Liquid flows inside a spray boom of 16 mm tube with a 13 mm bore, and a fitting at each end must close the tube and feed a nozzle that points straight down. The datum is where the tube's and the nozzle's axes cross; the tube ends 7 mm short of it. The nozzle has an M10 x 1 thread, 8 mm long, and a 15 mm hexagon. Pressure is 2.5 bar at work and 4.8 bar at most. The liquid is pesticide mix, and the boom shakes with a petrol engine. We need 400 a year.

The tube stops before the nozzle's axis, so its wall never covers the port. The holder is bored 16.1 mm to that point and 13 mm beyond it, which makes a shoulder for the tube and a small chamber over the nozzle. A 5 mm wall closes the end.

The tube sits 16 mm deep with 0.1 mm of play, meant for adhesive, which seals as well. At 4.8 bar the end force is 0.48 x 204 = 98 N on about 800 mm² of bond, only 0.12 MPa.

The body is a 24 mm wide block of 6061, 34 mm long, rounded over the tube. Its flat underside lies 20 mm below the tube's axis, which gives the M10 x 1 thread 11 mm of depth, so an 8 mm stem seats before it bottoms. This thread is parallel and doesn't seal by itself: with the hexagon bare against the aluminium, the joint could leak pesticide mix at the nozzle. So a flat FKM seal, 10 x 14 x 1 mm, goes under the nozzle's 15 mm hexagon and bears on the flat underside; 7 mm of the stem still engages. Milling from bar suits 400 a year. The aluminium should be rinsed after corrosive mixes.

The part in OpenSCAD (millimetres):

```openscad
// Nozzle holder.

$fn = 96;

EASY = 0.1;  // play of a drilled sleeve
SPRAY_D = 16;
SPRAY_WALL = 1.5;
HOLDER_HALF = 12;
HOLDER_PORT = 20;
HOLDER_STOP = 7;
eps = 0.01;

module outline() {
    hull()
        for (side = [-1, 1]) {
            translate([side * (HOLDER_HALF - 3), -HOLDER_PORT + 3]) circle(r = 3);
            translate([side * (HOLDER_HALF - 11), HOLDER_HALF - 11]) circle(r = 11);
        }
}

// A hole along +z that opens at the origin.
module hole(d, depth) {
    translate([0, 0, -eps]) cylinder(d = d, h = depth + eps);
}

// A block along z with an M10 x 1 port toward -y.
module port_block(start, end) {
    difference() {
        translate([0, 0, start]) linear_extrude(end - start) outline();
        translate([0, -HOLDER_PORT, 0]) rotate([-90, 0, 0]) {
            hole(10, HOLDER_PORT - 9);
            hole(9, HOLDER_PORT);
        }
    }
}

difference() {
    port_block(-11, 23);  // the nozzle's flat seal, 10 x 14 x 1, bears on its underside
    translate([0, 0, 23]) rotate([180, 0, 0]) {
        hole(SPRAY_D + EASY, 23 - HOLDER_STOP);
        hole(SPRAY_D - 2 * SPRAY_WALL, 29);
    }
}
```
